A toy robot rolls on wheels hidden in its feet. This is the right foot's inner side. Datum: the foot's seam; u back, v up from the floor, h toward the other foot; mm.

Neighbours:
- Gearbox, 9.1 high: 3.15 holes at (-7, 9.4) and (20, 18.5). Its top runs from (-33.8, 26.5) to (-21.5, 27.7), and lies at v = 30.3 over the motor, u = 2 to 36. Its underside lies at v = 3, and at 1.6 under the rear axle.
- Wheels at h = 9.8 to 15.8: 24 across at (-27, 12), 9 across at (40, 4.5).
- Shin: room for the foot's neck up to h = 12.3, on a 3 mm ankle pin at (6, 42); tilts 8 degrees each way.
- Link, 4.6 thick on the seam, on a 3 x 20 pin at (24, 42).
- Motor's lead, 0.9 thick: comes down through the neck's top at (15, 46), in front of the link, and runs back over the gearbox.
- Outer half: 5.2 bosses at (-43.3, 7.8), (47, 7.8) and (-10.5, 28.2), reaching 5, 17.2 and 10.6 past the seam.

The leg presses down with 50 N, shared by both halves. Floors have 0.5 mm steps. The other foot's seam is 69 away. 60,000 a year.

The floor's load comes up through the gearbox, and two small pegs shouldn't carry it. So four ribs inside the shell stand on the gearbox, two over the front axle and two over the motor, with 0.05 mm of play. This half's 25 N then goes straight from shell to case. The pegs, on posts with webs, only locate it.

The sole is 3.5 mm above the floor, clear of the steps, with openings for wheels and gearbox. Toe and heel bulge past 19 mm from the seam to cover the wheels, which end at 15.8 mm.

Above, a neck 12 mm high goes up into the shin. A 6.4 mm boss with a 3.15 mm bore turns on the ankle pin. The link's pin ends in a blind hole, in a boss that stops 0.5 mm short of the link.

It is an ABS moulding with 1.6 mm walls. The three screw holes are sunk from this side, each to the height at which its boss arrives.

The model, in build123d:

```python
"""Right inner foot."""

import math
from functools import cache
from itertools import pairwise
from build123d import *

WALL = 1.6
DRAFT = 1.5
RIB = 1.2
RIB_DRAFT = 0.6
RELIEF = 0.5  # height of raised and sunk panels
LINE_WIDTH, LINE_DEPTH = 0.7, 0.35  # engraved panel lines
SHUT = 0.8  # the mould's halves meet this far under the skin
BELOW, ABOVE = -2, 75  # where forms and cutters begin and end along the pull
PILOT_D, PILOT_DEPTH = 2.1, 16
BOSS_D = 5.2
CLEAR_D = 2.9
BORE_D, TUBE_D = 5.3, 7.7  # the sunk screw holes
TUBE_FLOOR, SPIGOT = 1.6, 1.0
POST_D = 4.4
PEG_D = 3


def polar(radius, angle, centre=(0, 0)):
    return centre[0] + radius * math.cos(math.radians(angle)), centre[1] + radius * math.sin(math.radians(angle))


def rect(u0, v0, u1, v1):
    return [(u0, v0), (u1, v0), (u1, v1), (u0, v1)]


def centred(at, wide, high):
    return rect(at[0] - wide / 2, at[1] - high / 2, at[0] + wide / 2, at[1] + high / 2)


def flip(points):
    return [(-p[0], *p[1:]) for p in points]


def sides(outline):
    """Each side's first corner and outward normal."""
    ends = list(pairwise([*outline, outline[0]]))
    turn = math.copysign(1, sum(a[0] * b[1] - a[1] * b[0] for a, b in ends))
    return [(a, (turn * (b[1] - a[1]) / math.dist(a, b), turn * (a[0] - b[0]) / math.dist(a, b))) for a, b in ends]


def shrunk(outline, by):
    edges = sides(outline)
    return [tuple(p[k] - by * (m[k] + n[k]) / (1 + dot(m, n)) for k in (0, 1)) for (_, m), (p, n) in pairwise([edges[-1], *edges])]


def strip(path, width=LINE_WIDTH):
    """The outline of a line of that width along an open path."""
    normals = [((b[1] - a[1]) / math.dist(a, b), (a[0] - b[0]) / math.dist(a, b)) for a, b in pairwise(path)]
    mitres = [[(m[k] + n[k]) / (1 + dot(m, n)) * width / 2 for k in (0, 1)]
              for m, n in pairwise([normals[0], *normals, normals[-1]])]
    return [(p[0] + m[0], p[1] + m[1]) for p, m in zip(path, mitres)] + [(p[0] - m[0], p[1] - m[1])
            for p, m in zip(path, mitres)][::-1]


def dot(a, b):
    return sum(p * q for p, q in zip(a, b))


def lean(angle):
    return math.tan(math.radians(angle))


def sewn(polygons):
    return Solid(Shell([Face(Wire.make_polygon(corners)) for corners in polygons]))


def prism(outline, h0=BELOW, h1=ABOVE, draft=0.0):
    """An extrusion from h0, where the outline holds, to h1; with draft it narrows on its way."""
    first, last = [(*p, h0) for p in outline], [(*p, h1) for p in shrunk(outline, abs(h1 - h0) * lean(draft))]
    return sewn([first, last, *([first[k - 1], first[k], last[k], last[k - 1]] for k in range(len(first)))])


def rod(at, d, h0=BELOW, h1=ABOVE, draft=0.0):
    """A round pin from h0, where it is d across, to h1; with draft it narrows on its way."""
    plane = Plane((*at, h0), x_dir=(0.6, 0.8, 0), z_dir=(0, 0, h1 - h0))
    return Solid.make_cone(d / 2, d / 2 - abs(h1 - h0) * lean(draft), abs(h1 - h0), plane) if draft else Solid.make_cylinder(d / 2,
            abs(h1 - h0), plane)


def bore(at, d, top, low=BELOW):
    """A cored hole that is d across at height top and opens toward the core."""
    return rod(at, d, top, low, -RIB_DRAFT)


def turned(profile, plane=Plane.XY):
    """A profile of (radius, height) revolved about the plane's normal."""
    return Solid.revolve(Face(Wire.make_polygon([plane.from_local_coords((r, 0, h)) for r, h in profile])), 360,
                         Axis(plane.origin, plane.z_dir))


def fused(*solids):
    flat = [s for item in solids for s in (item if isinstance(item, list) else [item])]
    whole = flat[0].fuse(*flat[1:]) if flat[1:] else flat[0]
    return Compound(whole) if isinstance(whole, list) else whole


def less(shape, *cutters):
    return Compound(shape.cut(*cutters).solids())


def common(shape, *others):
    return Compound([s for other in others if (shared := shape.intersect(other)) for s in shared.solids()])


def cutter(outline):
    return prism(outline, BELOW - 1) if isinstance(outline, list) else outline


def facet(a, b, c):
    """The upward face through three points (u, v, h), as normal and distance."""
    normal = (Vector(b) - Vector(a)).cross(Vector(c) - Vector(a)).normalized()
    normal = tuple(normal * math.copysign(1, normal.Z))
    return [(normal, dot(normal, a))]


def level(h):
    return [((0, 0, 1), h)]


def along_u(*profile):
    return [f for (u0, h0), (u1, h1) in pairwise(profile) for f in facet((u0, 0, h0), (u1, 0, h1), (u1, 1, h1))]


def along_v(*profile):
    return [f for (v0, h0), (v1, h1) in pairwise(profile) for f in facet((0, v0, h0), (0, v1, h1), (1, v1, h1))]


def trimmed(planes):
    """The corners of each plane's face on the convex body that all the planes bound."""
    faces = []
    for normal, distance in planes:
        frame = Plane(Vector(normal) * distance, z_dir=normal)
        corners = [tuple(frame.origin + frame.x_dir * u + frame.y_dir * v) for u, v in rect(-900, -900, 900, 900)]
        for other, limit in planes:
            over = [dot(other, p) - limit for p in corners]
            if max(over, default=0) > 1e-7:
                kept = []
                for (a, s), (b, t) in pairwise([*zip(corners, over), (corners[0], over[0])]):
                    kept += [a] * (s <= 0) + ([tuple(p + (q - p) * s / (s - t) for p, q in zip(a, b))] if s * t < 0 else [])
                corners = kept
        corners = [p for k, p in enumerate(corners) if math.dist(p, corners[k - 1]) > 1e-6]
        faces.append(corners if len(corners) > 2 else [])
    return faces


class Form:
    """solid(inset) is the body with all its faces moved inward by inset; skin() is the body with its surface details."""

    raised = sunk = lines = ()

    def dress(self, raised=(), sunk=(), lines=()):
        self.raised, self.sunk, self.lines = raised, sunk, lines
        return self

    def layer(self, outlines, inset):
        return common(self.solid(inset), *map(cutter, outlines)).solids()

    def skin(self):
        body = self.solid(0)
        for outlines, depth in ((self.sunk, RELIEF), ([strip(p) if isinstance(p, list) else p for p in self.lines], LINE_DEPTH)):
            if outlines:
                body = less(body, less(fused(*map(cutter, outlines)), self.solid(depth),
                                       prism(rect(-400, -400, 400, 400), BELOW - 2, BELOW + 0.7)))
        return fused(body, *self.layer(self.raised, -RELIEF)) if self.raised else body


class Block(Form):
    """A convex outline, extruded with draft up to its roof faces. bevel chamfers the roof's rim (one size, or one for each side),
    edge rounds all edges, and corner only those that run along v."""

    def __init__(self, outline, *roofs, bevel=0, edge=0, corner=0, draft=DRAFT):
        cos, sin = math.cos(math.radians(draft)), math.sin(math.radians(draft))
        walls = [((n[0] * cos, n[1] * cos, sin), dot(n, p) * cos) for p, n in sides(outline)]
        roofs = [f for roof in roofs for f in (roof if isinstance(roof, list) else level(roof))]
        self.planes, self.edge, self.corner = walls + roofs, edge, corner
        faces = trimmed([*self.planes, ((0, 0, -1), -BELOW)])
        for (wall, _), corners, size in zip(walls, faces, bevel if isinstance(bevel, tuple) else [bevel] * len(walls)):
            for roof, distance in roofs if size else []:
                rim = [p for p in corners if abs(dot(roof, p) - distance) < 1e-6]
                if len(rim) == 2 and math.dist(*rim) > 1.5 * size and dot(wall, roof) < 0.8:
                    normal = tuple((Vector(wall) + Vector(roof)).normalized())
                    self.planes.append((normal, dot(normal, rim[0]) - size * math.sqrt((1 - dot(wall, roof)) / 2)))

    def twin(self):
        other = Block.__new__(Block)
        other.planes, other.edge, other.corner = [((-n[0], *n[1:]), d) for n, d in self.planes], self.edge, self.corner
        return other.dress(*([flip(p) if isinstance(p, list) else p.mirror(Plane.YZ) for p in group]
                             for group in (self.raised, self.sunk, self.lines)))

    @cache
    def solid(self, inset=0.0):
        radius = self.edge - inset if self.edge and self.edge - inset > 0.25 else 0
        body = sewn(filter(None, trimmed([*((n, d - inset - radius) for n, d in self.planes), ((0, 0, -1), -BELOW)])))
        if self.corner:
            return body.fillet(self.corner - inset, [e for e in body.edges() if abs(e.tangent_at().Y) > 0.9 and e.center().Z > 1])
        return body.offset_3d([], radius, kind=Kind.ARC) if radius else body


class Post(Form):
    """A round boss along the pull: flat on top with a chamfer, or domed up to crown."""

    def __init__(self, at, d, h, bevel=0, crown=0, draft=DRAFT):
        self.at, self.r, self.h, self.bevel, self.crown, self.draft = at, d / 2, h, bevel, crown, draft

    @cache
    def solid(self, inset=0.0):
        plane, r, slope = Plane((*self.at, 0), x_dir=(0.6, -0.8, 0)), self.r - inset, lean(self.draft)
        top, bevel = (self.crown or self.h) - inset + bool(self.crown), max(self.bevel - 0.6 * inset, 0) * bool(self.bevel)
        rim = [(r - (top - bevel - self.h) * slope, top - bevel),
               (r - (top - self.h) * slope - bevel, top)] if bevel else [(r - (top - self.h) * slope, top)]
        body = turned([(0, BELOW), (r + (self.h - BELOW) * slope, BELOW), *rim, (0, top)], plane)
        if not self.crown:
            return body
        ball = (self.r**2 + (self.crown - self.h) ** 2) / (2 * (self.crown - self.h))
        dome = Solid.make_sphere(ball - inset, Plane((*self.at, self.crown - ball), x_dir=(0, 0, -1), z_dir=(1, 0, 0)))
        return common(body, fused(dome, rod(self.at, 2 * (ball - inset) - 0.2, BELOW - 60, self.crown - ball)))


class Steel:
    """What a toolmaker needs beside the piece: the forms that the core fills, and what else belongs to core, cavity and slides."""

    def __init__(self, forms=(), shut=SHUT, parting=0.0):
        self.forms, self.shut, self.parting, self.core, self.cavity, self.slides, self.mirrored = forms, shut, parting, [], [], [], False

    def __deepcopy__(self, _):
        return self


def slab(h0, h1):
    return prism(rect(-400, -400, 400, 400), h0, h1)


def shell(half, forms, trim=(), wall=WALL):
    """Hollows the forms to an even wall, open at the parting plane; trim is solid detail that stands on them."""
    half.steel = Steel(forms, wall / 2)
    half.outside = less(slab(-0.5, ABOVE + 5), *(form.solid(wall / 2) for form in forms))
    add(less(fused(*(item.skin() if isinstance(item, Form) else item for item in [*forms, *trim])), slab(-60, 0),
             *(form.solid(wall) for form in forms)))


def inside(half, *solids):
    """Ribs and bosses, each ended in the wall."""
    if solids:
        add([less(solid, half.outside) for solid in solids])


def remove(*solids):
    add(list(solids), mode=Mode.SUBTRACT)


def notch(half, *forms):
    """Openings in the rim, which the core forms."""
    remove(*(form.solid(0) for form in forms))
    half.steel.core += [form.solid(0) for form in forms]


def gap(outline, h):
    return Block(outline, h, draft=RIB_DRAFT)


def rib(outline, h):
    """A rib whose tip has this outline at height h."""
    return prism(outline, h, ABOVE, -RIB_DRAFT)


def screw_tubes(half, places, meet=SPIGOT):
    """Sunk screw holes. Each tube ends in a socket that takes the other half's boss at height meet."""
    inside(half, *(rod(at, TUBE_D, meet - SPIGOT, ABOVE, -RIB_DRAFT) for at in places))
    low = -max(meet, SPIGOT) - 0.3
    hole = [(0, low), (BOSS_D / 2 + 0.12 - low * lean(1), low), (BOSS_D / 2 + 0.08, 0), (CLEAR_D / 2, 0), (CLEAR_D / 2, TUBE_FLOOR),
            (BORE_D / 2, TUBE_FLOOR),
            (BORE_D / 2 + 90 * lean(RIB_DRAFT), 90 + TUBE_FLOOR), (0, 90 + TUBE_FLOOR)]
    remove(*(turned(hole, Plane((*at, meet), x_dir=(0.8, 0.6, 0))) for at in places))
    half.steel.cavity += [rod(at, BORE_D + 1, meet + TUBE_FLOOR / 2, ABOVE + 20, -RIB_DRAFT) for at in places]


def pilot(at, mouth, end, d=PILOT_D):
    """A cored hole from height mouth to end that narrows to d within 3 mm."""
    return rod(at, d + 7 * lean(RIB_DRAFT), mouth - math.copysign(0.5, end - mouth), end, RIB_DRAFT)


def bosses(half, places, tip=-SPIGOT, d=BOSS_D, hole=PILOT_D, depth=PILOT_DEPTH):
    """Bosses that end at height tip, cored down to the wall or to depth."""
    inside(half, *(rod(at, d, tip, ABOVE, -RIB_DRAFT) for at in places))
    room = [form.solid(2 * half.steel.shut) for form in half.steel.forms]
    roof = lambda at: max(hit.Z for solid in room for hit, _ in solid.find_intersection_points(Axis((*at, 0), (0, 0, 1))))
    remove(*(pilot(at, tip, min(tip + depth, roof(at) - 0.1), hole) for at in places))


def ties(half, *webs, width=3.2):
    """Webs (boss, angle, length) that join bosses to the wall beside them; they come before the bosses' holes."""
    inside(half, *(rib(strip([at, polar(length, angle, at)], width), 0) for at, angle, length in webs))


def posts(half, places, tip, length=WALL, d=PEG_D):
    """Posts that bear at height tip, each with a peg for a hole in the piece that they hold."""
    inside(half, *(fused(rod(at, POST_D, tip, ABOVE, -RIB_DRAFT), peg(at, d, tip + 1, tip - length)) for at in places))


def peg(at, d, root, tip):
    """A peg from height root down to its chamfered tip."""
    return turned([(0, root), (d / 2, root), (d / 2, tip + 0.3), (d / 2 - 0.3, tip), (0, tip)], Plane((*at, 0), x_dir=(0.6, 0.8, 0)))


def done(half, steel=None):
    part = Part(half.part.solids())
    part.steel = steel or half.steel
    return part


ANKLE = (6, 42)
LINK_BEHIND = 18
LINK_LOW = (ANKLE[0] + LINK_BEHIND, ANKLE[1])
PIN_D = 3
PIN_PLAY = 0.15
LINK_T = 4.6
FOOT_NECK_H = 12
FOOT_SCREWS, FOOT_MEET = [(-43.3, 7.8), (47, 7.8), (-10.5, 28.2)], (5, 17.2, 10.6)
FOOT_RIVETS = [(-8, 11), (5, 19.5), (15.5, 15)]  # dimples in the side plate
SOLE = 3.5  # over the floor


@cache
def foot(inner):
    upper = Block([(-46.8, SOLE + 0.3), (51, SOLE + 0.3), (49.3, 28.2), (-10, 32.3), (-21, 32), (-43, 26.5)],
                  along_v((10, 22.3), (30, 19.3)),
                  facet((-46, 10, 18.2), (-46, 27, 15.6), (-18, 10, 22.3)), edge=3)
    # the bumper runs right across the toe, since a gap in it would be an undercut
    upper.dress(raised=[[(19, 6.5), (19, 17.5), (5, 24), (-21, 9.5), (-15, 6.5)],
                        [(-50, 10), (-50, 15.5), (-29, 15.5), (-25.5, 10)], strip([(46.5, 13), (46, 24)], 1.4)],
                lines=[[(-22.5, 11), (-21, 34)], [(20, 19), (24, 24), (24, 31)], [(15, 21), (20.5, 25), (20.5, 31)],
                       [(40, 14), (39.5, 23)], *([(u, 28.5), (u, 34)] for u in (-17.5, -15)),
                       *([(u, 28.5 + (u + 21) / 4), (u, 34 + (u + 21) / 4)] for u in (-39, -36.5, -34, -31.5, -29, -26.5, -24))],
                sunk=[strip([(-14.5, 15), (-11.3, 23.8)], 2.4), strip([(-8, 19), (-5.5, 25)], 2.4)])
    toe = Block(rect(-48.5, SOLE, -20, 10.5), along_u((-48.5, 19.4), (-20, 23.4)), corner=4.5)
    heel = Block(rect(13, SOLE, 52.3, 10.5), along_u((13, 23.8), (52.3, 23.2)), corner=5)
    heel.dress(sunk=[rod((u, 7), 2.4) for u in (16, 25)], lines=[[(20.5, SOLE - 1), (20.5, 11)]])
    neck = Block([(-1.5, 24), (39, 24), (38.5, 32), (30, 47), (2, 47), (-1.5, 44)], FOOT_NECK_H, draft=RIB_DRAFT)
    trim = [Block([(49, 10), (51.2, 10), (50.3, 23), (49, 23)], along_v((10, 11), (23, 6))),  # shield on the heel
            Block([(-40, 26.3), (-40, 27.8), (-22, 32.3), (-22, 30.8)], 9),  # plate on the toe
            Block([(-24.5, 30.4), (-23.8, 32.7), (-21.6, 33), (-20.4, 31)], 13, bevel=0.5),  # ridge across it
            Post((-18.5, 7.4), 5.4, 23.8, bevel=0.5).dress(sunk=[rod((-18.5, 7.4), 2.4)])]
    with BuildPart() as half:
        shell(half, [upper, toe, heel, neck], trim)
        remove(less(Compound([rod(at, 2.6, 15) for at in FOOT_RIVETS]), upper.solid(0.1)))
        # openings for wheels, gearbox, idlers, and link with the motor's lead; posts for the gearbox; the pins' bosses
        notch(half, gap(rect(-39.5, 0, -14.5, 6), 16.6), gap(rect(-15.5, 0, 30, 5.9), CASE_H + 0.4),
              gap(rect(29, 0, IDLER[0] + IDLER_D / 2 + 0.5, 6), 16.6), gap([(12, 44.5), (29.5, 44.5), (29.5, 49), (12, 49)], 9.5))
        posts(half, CASE_PEGS, CASE_H + 0.05, 1.2)
        # the posts have webs, and the floor's load goes past them into ribs that stand on the gearbox over the front axle and the motor
        seat = lambda u: NOSE_TOP[0][1] + (u - NOSE_TOP[0][0]) * (NOSE_TOP[1][1] - NOSE_TOP[0][1]) / (NOSE_TOP[1][0] - NOSE_TOP[0][0])
        inside(half, *(rib(centred(at, RIB, 11), CASE_H + 0.4) for at in CASE_PEGS),
               *(rib([(u, seat(u) + 0.05), (u + RIB, seat(u + RIB) + 0.05), (u + RIB, 34), (u, 34)], 0) for u in TOE_SEATS),
               *(rib(rect(u, CROWN[1] + MOTOR_ROOM + 0.05, u + RIB, 48), 0) for u in HEEL_SEATS))
        inside(half, rod(ANKLE, 6.4, 0.2, ABOVE, -RIB_DRAFT))
        ties(half, (ANKLE, 90, 5), width=5)
        remove(bore(ANKLE, PIN_D + PIN_PLAY, FOOT_NECK_H + 1))
        bosses(half, [LINK_LOW], LINK_T / 2 + 0.5, 5.6, PIN_D + PIN_PLAY + 0.05, 8.4)
        for at, meet in zip(FOOT_SCREWS, FOOT_MEET):
            screw_tubes(half, [at], meet) if inner else bosses(half, [at], -meet)
    return done(half)


MODULE = 0.5
PINION_Z = 10
WHEEL_Z = 28
STAGE = MODULE * (PINION_Z + WHEEL_Z) / 2
WHEEL_D = 24
IDLER_D = 9
AXLE, IDLER = (-27, WHEEL_D / 2), (40, IDLER_D / 2)  # it stands on a slope of 10 degrees however its arms are set
TRAIN_ANGLES = (46, -27, 25)  # from the axle to the second gear, on to the first, on to the crown gear
SECOND_GEAR = polar(STAGE, TRAIN_ANGLES[0], AXLE)
FIRST_GEAR = polar(STAGE, TRAIN_ANGLES[1], SECOND_GEAR)
CROWN = polar(STAGE, TRAIN_ANGLES[2], FIRST_GEAR)
MOTOR_D = 20.1
MOTOR_FLATS = 15.1
CASE_WALL = 1.4
CASE_H = MOTOR_FLATS / 2 + 0.15 + CASE_WALL
MOTOR_ROOM = MOTOR_D / 2 + 0.3 + CASE_WALL  # from the motor's axis to the case's outside
CASE_PEGS = [(-7, 9.4), (20, CROWN[1])]
NOSE_TOP, TOE_SEATS, HEEL_SEATS = [(-21.5, 27.7), (-33.8, 26.5)], (-31, -25), (30, 34.5)  # where the foot's ribs stand on the case


def sunk(half, places, meet=SPIGOT):
    return [half * Pos(*at, meet + TUBE_FLOOR) for at in places]


result = foot(inner=True)
```
